The operator of a vacuum lifter turns and tilts heavy panes by two crossbars. Please design the bar inside the grip.

It spans two steel arms, 8 mm thick and 22 mm wide, whose inner faces are 200 mm apart; the bar's axis runs through the middle of the rounded arm ends. A rubber sleeve, 32 mm outside and 198 mm long, will be pulled over the bar and its bore made to suit. Nothing may stick out beyond the arms, where gloves would catch.

The heaviest pull is 320 N, taken as acting at mid-span. The bars live outdoors, and crews carry the lifter by hand, so weight counts. A worn grip must be replaceable without cutting anything. 800 bars a year.

As a beam held at its ends, the bar sees 320 N × 0.2 m / 4 = 16 N m. A 20 mm round has 785 mm³, so the stress is 20 MPa, far below what 6061-T6 bears. Aluminium brings the bar to about 0.17 kg, a third of steel, and needs no paint under the rubber.

The 20 mm diameter also leaves 6 mm of rubber inside the 32 mm grip.

Bright bar already has the right surface. It is only faced to 200 mm, chamfered 1 mm so that the sleeve slides on, and tapped at both ends. An M6 thread 15 mm deep, in a hole drilled to 19 mm, gives a screw two diameters of hold in the soft metal. Countersunk screws through the arms finish flush outside. With both undone, the bar comes out with its grip, and the two are replaced together.

The part in CadQuery (millimetres):

```python
"""Handle bar."""

import cadquery as cq

CHANNEL_W = 200
SIDE_X = CHANNEL_W / 2
HANDLE_D = 20
HANDLE_TAP, HANDLE_DRILL = 15, 19


def tapped(d, core, thread, depth):
    """A blind hole down from z = 0, with the drill's point."""
    return (
        cq.Workplane("XZ")
        .polyline([
            (0, 0),
            (d / 2, 0),
            (d / 2, -thread),
            (core / 2, -thread),
            (core / 2, -depth),
            (0, -depth - 0.3 * core),
        ])
        .close()
        .revolve(360, (0, 0), (0, 1))
    )


hole = tapped(6, 5, HANDLE_TAP, HANDLE_DRILL).translate((0, 0, SIDE_X))

result = (
    cq.Workplane("XY")
    .circle(HANDLE_D / 2)
    .extrude(SIDE_X, both=True)
    .edges("%CIRCLE and (>Z or <Z)")
    .chamfer(1)
    .cut(hole)
    .cut(hole.mirror("XY"))
)
```
